- Joins one gear motor to the floor of a 900 g robot car; four in each car, 8,000 a year.
- Datum: the deck's top surface, at the motor's bolt line.
- The gearbox has a flat upright face with two M3 clearance holes, one above the other, 17.5 mm apart and centred 12.5 mm above the deck. It is 18.8 mm thick, and M3 × 30 screws pass through it. A 3.6 mm peg stands 2 mm out of the face, midway up between the holes and 9.5 mm from the bolt line toward the axle.
- The deck is 1.6 mm thick, with two 3.2 mm holes 9.5 mm apart along the car, 2.5 mm inboard of the gearbox face. M3 × 6 screws come up through them.
- Worst load: the whole car on one wheel, 8.8 N upward, 38 mm outboard of the deck screws and 20.5 mm along the car from the bolt line. The motor stalls at 0.08 N m.
- Pupils fit and remove it many times.

Repeated building calls for metal threads, so this is a 25 mm length of 15 × 5 mm aluminium flat bar, stood on end. It is sawn, then the foot is faced so that the motor stands square, and drilled and tapped.

Two 3.2 mm cross holes take the motor screws. They lie 3.75 and 21.25 mm up, which leaves 2.15 mm to either end. The M3 threads in the foot sit 4.75 mm to each side of them and miss the lower cross hole by 1.65 mm.

With the car on one wheel, 8.8 × 40.5 = 356 N mm tries to roll the bracket over its inner edge, 2.5 mm from the screws. That pulls each screw with about 71 N. The wheel also stands 20.5 mm along the car from the bolt line: 8.8 × 20.5 = 180 N mm, over the 9.5 mm between the screws, puts 19 N more on the one nearer the axle, so about 90 N in all. The screw has 4.4 mm of thread in the aluminium, which is ample. The bar leaves 1 mm of wall beside each thread, so I wouldn't go thinner. Nor can it be wider, as its edge clears the gearbox's peg by only 0.2 mm.

The part in build123d (millimetres):

```python
"""Motor bracket. A length of flat bar that stands on z = 0: two holes for the motor, two M3 threads in its foot."""

from build123d import *

M3_HOLE = 3.2
TYRE_R = 33.5
AXLE_Z = TYRE_R
MOTOR_BOLT_PITCH = 17.5
BRACKET_W, BRACKET_T, BRACKET_H = 15, 5, 25
BRACKET_SCREW_PITCH, BRACKET_THREAD, BRACKET_DRILL = 9.5, 6, 8
LOWER_TOP = 21
UP = (Align.CENTER, Align.CENTER, Align.MIN)
BRACKET_BOLTS = [AXLE_Z - LOWER_TOP + way * MOTOR_BOLT_PITCH / 2 for way in (-1, 1)]

with BuildPart() as bracket:
    Box(BRACKET_T, BRACKET_W, BRACKET_H, align=UP)
    with BuildSketch(Plane.YZ):
        with Locations(*[(0, z) for z in BRACKET_BOLTS]):
            Circle(M3_HOLE / 2)
    extrude(amount=BRACKET_T, both=True, mode=Mode.SUBTRACT)
    with GridLocations(0, BRACKET_SCREW_PITCH, 1, 2):
        Cylinder(1.5, BRACKET_THREAD, align=UP, mode=Mode.SUBTRACT)
        Cylinder(1.25, BRACKET_DRILL, align=UP, mode=Mode.SUBTRACT)

result = bracket.part
```
